The top of a toy robot's head carries a trim piece with a coloured button on it. It takes the blow when someone presses on the head.

Heights are from the floor of the notch in the head.
- Notch: 31.3 mm wide, running front to back.
- In its floor, 1.6 thick, a slot 9.4 wide and 7.4 long. The head's halves close round it from front and back.
- Button: 12.6 × 10.4 mm, its underside at 7.3, with a central boss 4.6 across and 3.8 long, held from below by a 2.3 × 6 tapping screw.
- Load: 30 N down on the button.
- No fastener may show, and the mould may have no side cores.
- 100,000 a year.

The head's halves can trap this piece, so it needs no screws of its own. A post goes down through the slot and ends in two hooks that reach about 1 mm under the notch's floor on each side.

Hooks normally need side cores. Here a window above each one lets the mould's upper half form the catch. The windows open at the top, 4.6 to 5.9 mm from the middle, where the button covers them.

The rest is an arched ABS shell, 31 × 27 mm, with walls of about 1.5 mm. Its rim stands on the notch's floor and carries the 30 N into the head, so the hooks only hold against lifting. A raised seat frames the button. The post is bored for the button's boss and, from below, for the screw's head. Three shallow grooves decorate the front.

The model, in CadQuery:

```python
"""Crest. Drawn upright, w from the head's middle."""

import math
import cadquery as cq

WALL = 1.5
DRAFT = 0.6
RUN = 0.2  # on the diameter of a running fit
CLEAR = 2.5
HEAD_ROOM = 4.7
BOSS = 4.6
CREST_X = 15.5
CREST_Y = (-15.2, 12)
CREST_FLOOR = 18.8
CREST_TOP = 25.9
BUTTON_X = 6.3
BUTTON_Y = 5.2
HOOK_LEG, HOOK_FOOT, HOOK_WIDTH, TRIM_BOSS, TRIM_FLOOR = 4.6, 5.8, 7.2, 3.8, 1.3  # of the post, its hooks and the button's boss


def rect(width, height, radius):
    """A rectangle with round corners."""
    return cq.Sketch().rect(width, height).vertices().fillet(radius).reset()


def taper(length):
    return abs(length) * math.tan(math.radians(DRAFT))


def arch(inset):
    return cq.Workplane("YZ", origin=(-20, 0.5, CREST_TOP - 31)).circle(31 - inset).extrude(40)


def trim_post(body, under, foot, catch):
    """A post from w = under inward, with two hooks at catch, each under a window. The button stands at foot, and a screw from below holds its boss in the post."""
    half, floor = HOOK_WIDTH / 2 + 0.05, foot - TRIM_BOSS
    post = (
        cq.Workplane("XY", origin=(0, 0, under + 0.5))
        .rect(2 * HOOK_FOOT, 2 * half)
        .extrude(catch - 1.4 - (under + 0.5), taper=DRAFT)
    )
    body = body.union(post)

    # windows, widest at the top
    top = foot + 1.5
    spread = 2 * taper(top - catch)
    for side in (1, -1):
        window = (
            cq.Workplane("XY", origin=(side * (HOOK_LEG + HOOK_FOOT + 0.1) / 2, 0, top))
            .rect(HOOK_FOOT + 0.1 - HOOK_LEG + spread, 2 * half + 0.1 + spread)
            .extrude(catch - top, taper=DRAFT)
        )
        body = body.cut(window)

    # head room, screw hole and seat of the button's boss
    seat = floor - TRIM_FLOOR
    bore = (
        cq.Workplane("XZ")
        .polyline([
            (0, catch - 2),
            (HEAD_ROOM / 2 + taper(seat - catch + 2), catch - 2),
            (HEAD_ROOM / 2, seat),
            (CLEAR / 2, seat),
            (CLEAR / 2, floor),
            ((BOSS + RUN) / 2, floor),
            ((BOSS + RUN) / 2 + taper(foot + 1 - floor), foot + 1),
            (0, foot + 1),
        ])
        .close()
        .revolve(360, (0, 0), (0, 1))
    )
    return body.cut(bore)


BUTTON_FOOT = CREST_TOP + 0.2

middle = sum(CREST_Y) / 2
length = CREST_Y[1] - CREST_Y[0]

part = (
    cq.Workplane("XY", origin=(0, middle, CREST_FLOOR + 0.02))
    .placeSketch(rect(2 * CREST_X, length, 4))
    .extrude(30 - CREST_FLOOR - 0.02, taper=3)
    .intersect(arch(0))
    .edges(cq.selectors.BoxSelector((-20, -20, CREST_FLOOR + 1), (20, 20, 31), boundingbox=True))
    .fillet(1.2)
)

# rim around the button
rim = (
    cq.Workplane("XY", origin=(0, 0, CREST_TOP - 1.4))
    .placeSketch(
        rect(2 * (BUTTON_X + 2.6), 2 * (BUTTON_Y + 2.4), 2),
        rect(2 * (BUTTON_X + 1.1), 2 * (BUTTON_Y + 1.1), 1.6).moved(
            cq.Location(cq.Vector(0, 0, BUTTON_FOOT + 0.6 - (CREST_TOP - 1.4)))
        ),
    )
    .loft(ruled=True)
)
part = part.union(rim)

for k, y in enumerate((-8.9, -10.9, -12.9)):  # grille
    slot = cq.Workplane("XY", origin=(0, y, 28)).rect(12 - 1.6 * k, 1).extrude(-8, taper=0.8)
    part = part.cut(slot.cut(arch(0.45)))

cavity = (
    cq.Workplane("XY", origin=(0, middle, CREST_FLOOR - 1))
    .placeSketch(rect(2 * (CREST_X - WALL), length - 2 * WALL, 4 - WALL))
    .extrude(BUTTON_FOOT - 2 - (CREST_FLOOR - 1), taper=2)
    .intersect(arch(1.6))
)
part = part.cut(cavity)

recess = (
    cq.Workplane("XY", origin=(0, 0, BUTTON_FOOT))
    .placeSketch(rect(2 * (BUTTON_X + 0.08), 2 * (BUTTON_Y + 0.08), 1.2))
    .extrude(30 - BUTTON_FOOT, taper=-1)
)
part = part.cut(recess)

result = trim_post(part, BUTTON_FOOT - 2, BUTTON_FOOT, CREST_FLOOR - 1.66)
```
